Two of these stop a pallet from rolling about the central taper that locates it on a robot coupling. They stand 52 mm either side of that taper, on one level line.

On the pallet's side each has a 10 mm reamed seat in aluminium, 10 mm deep from the joint plane. On the robot's side it enters a hardened bush with an 8 mm bore, from 0.2 to 7 mm beyond the plane, whose mouth has a 0.5 mm chamfer. The taper already fixes the position along the line between the pins; there the pin must not interfere. Across that line the play may be 0.02 mm at most.

A heavy pallet can put 1.5 kN on each pin, across the line. The robot arrives up to 0.5 mm off. There are chips and coolant about. 1,000 a year.

The pin must fit closely in one direction and more loosely in the other, which a diamond head does. Two lands, each about 2.5 mm wide, face across the line and are ground to 7.98 mm, for 0.02 mm of play. Four milled flats take the head down to 6.4 mm along the line. The lands' edges then allow 0.03 mm of movement to each side, where a round pin would allow 0.01 mm.

The head stands 6.5 mm out. Its last 1.5 mm tapers at 20°; with the bush's chamfer it catches an error of 1.05 mm.

With 1.5 kN at the end of the lands, 5 mm out, the diamond's section modulus of about 34 mm³ gives 220 MPa in bending, which hardened 420 bears easily.

The shank is 10.02 mm, a light press in the aluminium. Its shoulder lies 1 mm below the joint plane, so the 0.5 mm root radius stays clear of the joint. It is turned from bar, then milled, hardened and ground.

CAD program (build123d, mm):

```python
"""Index pin. Its two lands lie along y and take the roll; it is free along x, where the taper centres."""

from math import radians, tan
from build123d import *

LEAD = 0.5  # lead-in chamfer of seats and spigots
ROOT_R = 0.5
BUSH_BORE = 8
BUSH_PRESS = 0.02
INDEX_D, INDEX_SEAT, INDEX_SUNK, INDEX_L, INDEX_PLAY = 10, 10, 1, 6.5, 0.02  # two diamond pins in the bushes clock the pallet
INDEX_TIP, INDEX_TIP_ANGLE, DIAMOND_W, DIAMOND_H = 1.5, 20, 6.4, 12.4


def diamond_outline():
    return [(DIAMOND_W / 2, 0, 0), (0, DIAMOND_H / 2, 0), (-DIAMOND_W / 2, 0, 0), (0, -DIAMOND_H / 2, 0)]


def outline(corners, plane=Plane.XY):
    """The face inside these corners, each rounded with its radius."""
    if sum(a[0] * b[1] - a[1] * b[0] for a, b in zip(corners, corners[1:] + corners[:1])) < 0:
        corners = corners[::-1]
    with BuildSketch(plane) as sketch:
        with BuildLine():
            Polyline([c[:2] for c in corners], close=True)
        make_face()
        for u, v, *radius in corners:
            if radius and radius[0]:
                fillet(sketch.vertices().sort_by_distance((u, v, 0))[0], radius[0])
    return sketch.sketch


def turned(profile):
    """The solid that a profile of (radius, z) sweeps about z."""
    with BuildPart() as part:
        revolve(outline(profile, Plane.XZ), Axis.Z)
    return part.part


shank, head = (INDEX_D + BUSH_PRESS) / 2, (BUSH_BORE - INDEX_PLAY) / 2
tip = head - INDEX_TIP * tan(radians(INDEX_TIP_ANGLE))
with BuildPart() as pin:
    add(turned([(0, -INDEX_SEAT), (shank - LEAD, -INDEX_SEAT), (shank, LEAD - INDEX_SEAT), (shank, -INDEX_SUNK), (head, -INDEX_SUNK, ROOT_R),
                (head, INDEX_L - INDEX_TIP), (tip, INDEX_L), (0, INDEX_L)]))
    with BuildSketch():
        Circle(DIAMOND_H)
        add(outline(diamond_outline()), mode=Mode.SUBTRACT)
    extrude(amount=INDEX_L, mode=Mode.SUBTRACT)

result = pin.part
```
